The right-hand end wall of a bench-top gas chamber, 620 mm deep and 520 mm high with a front that leans back 6 degrees, carries a water tank and a condenser that this part must hide and guard. It rests on four posts that stand 64 mm out and take M4 screws, at 200 and 560 mm back from the front foot line and 80 and 450 mm above the bench. The tank, 125 mm back and centred 30 mm out, has its level read from the front and is filled from above through a hole 45 mm out; a 6 mm drain hose leaves to the rear 38 mm above the bench, close to the wall. The condenser's 60 mm fan, centred 568 mm back and 355 mm up, needs air in and out. Fifty a year are needed.

A shallow pan with four flanges covers it all: 2 mm aluminium, laser-cut, folded with open corners and powder-coated. Over the 64 mm posts it comes to 66 mm deep. Its front edge follows the 6 degree lean, and the top and bottom flanges slope 12 degrees, so the pan is widest at the wall.

Each need gets its own cuts:
- A slot of 9 x 452 mm in the front flange shows the tank's level.
- A 10 mm hole in the top flange lies over the filler, so water can be added with the cover on.
- A notch, 12 mm wide and open toward the wall, lets the cover come off past the drain hose.
- Ten slots of 70 x 5 mm serve the condenser. Five lie over the fan and five in front of it, which gives the air separate ways in and out.

Holes of 5.5 mm for the M4 screws take up the scatter of the four posts.

CAD program (CadQuery, mm):

```python
"""Right cover."""

import cadquery as cq
from math import cos, radians, sin, tan

WIDTH = 2000
FOOT = 5
LEAN = 6
WALL = 10
ROOM, MIDDLE = 800, 524  # a chamber's inside width and centre
END = MIDDLE + ROOM / 2 + WALL
CONDENSER_AT = (568, 350)
TANK_Y = 125
TANK_Z = 50
TANK_W = 60
FILLER = (0, 15)
FILLER_D = 10
BASE_T = 20
DRAIN_Z = 8
DRAIN_LEVEL = TANK_Z - BASE_T + DRAIN_Z
SHEET, BEND_R = 2, 3
COVER_Z, COVER_Y, COVER_DRAFT = (28, 498), (32, 605), 12
COVER_POSTS = [(y, z) for y in (200, 560) for z in (80, 450)]
SLIT, SLIT_X, SLIT_Z = (9, 452), 975, 260
UP = (0, 0, 1)
OUT = 0, -cos(radians(LEAN)), sin(radians(LEAN))


def front_y(z, inset=0):
    return (z - FOOT) * tan(radians(LEAN)) + inset / cos(radians(LEAN))


def pan(corners, angles, depth, t=SHEET, r=BEND_R):
    """A folded pan with open corners: its flat floor, counterclockwise, and a flange on each edge."""
    points = [cq.Vector(*c) for c in corners]
    edges = [b - a for a, b in zip(points, points[1:] + points[:1])]

    def spread(k, z):  # how far flange k's inside lies beyond the floor's edge at height z
        return r * tan(radians(angles[k]) / 2) + (z - t) / tan(radians(angles[k]))

    def overhang(k, other, z):  # flange k ends 0.3 short of its neighbour
        turn = edges[k].getAngle(edges[other])
        return (spread(other, z) - spread(k, z) * cos(turn)) / sin(turn) - 0.3

    folded = cq.Workplane().polyline(corners).close().extrude(t)
    for k, (start, edge, angle) in enumerate(zip(points, edges, angles)):
        hinge = cq.Plane(start + cq.Vector(0, 0, t + r), edge, UP)
        bend = (
            cq.Workplane(hinge)
            .transformed(rotate=(90, 0, 0))
            .moveTo(0, -t - r)
            .rect(edge.Length, t, centered=False)
            .revolve(angle, (0, 0, 0), (-1, 0, 0))
        )
        root = t + r * (1 - cos(radians(angle)))
        leg = (depth - root) / sin(radians(angle))
        flange = (
            cq.Workplane(hinge)
            .transformed(rotate=(-angle, 0, 0))
            .workplane(offset=-t - r)
            .polyline([
                (-overhang(k, k - 1, root), 0),
                (-overhang(k, k - 1, depth), -leg),
                (edge.Length + overhang(k, k - 3, depth), -leg),
                (edge.Length + overhang(k, k - 3, root), 0),
            ])
            .close()
            .extrude(t)
        )
        folded = folded.union(bend).union(flange)
    return folded


def make_left_cover():
    """Built on its outer face: x runs back from the front foot line, y up from the bench and z in toward the wall.

    The right cover is its mirror image, so there x runs forward and is negative.
    """
    (low, high), (fore, aft) = COVER_Z, COVER_Y
    corners = [(front_y(low, fore), low), (aft, low), (aft, high), (front_y(high, fore), high)]
    cover = pan(corners, (90 - COVER_DRAFT, 90) * 2, WIDTH / 2 - END)

    front = cq.Plane((front_y(SLIT_Z, fore), SLIT_Z, WIDTH / 2 - SLIT_X), UP, (*OUT[1:], 0))
    slit = cq.Workplane(front).slot2D(SLIT[1], SLIT[0], 90).extrude(BEND_R + SHEET)

    vents = (  # the condenser's air
        cq.Workplane()
        .center(CONDENSER_AT[0] - 35, CONDENSER_AT[1])
        .rarray(12, 1, 10, 1)
        .slot2D(70, 5, 90)
        .extrude(SHEET)
    )
    posts = cq.Workplane().pushPoints(COVER_POSTS).circle(5.5 / 2).extrude(SHEET)

    filler = TANK_Y, high + 2 * BEND_R, WIDTH / 2 - END - TANK_W / 2 - FILLER[1]
    filler_hole = (  # over the tank's filler
        cq.Workplane("XY", origin=filler)
        .transformed(rotate=(-90 - COVER_DRAFT, 0, 0))
        .circle(FILLER_D / 2)
        .extrude(2 * BEND_R, both=True)
    )
    drain = (  # for the drain hose
        cq.Workplane("XY", origin=(aft + BEND_R, DRAIN_LEVEL, WIDTH / 2 - END - 16))
        .box(4 * SHEET, 12, 16, centered=(True, True, False))
    )
    return cover.cut(slit).cut(vents).cut(posts).cut(filler_hole).cut(drain)


result = make_left_cover().mirror("YZ")
```
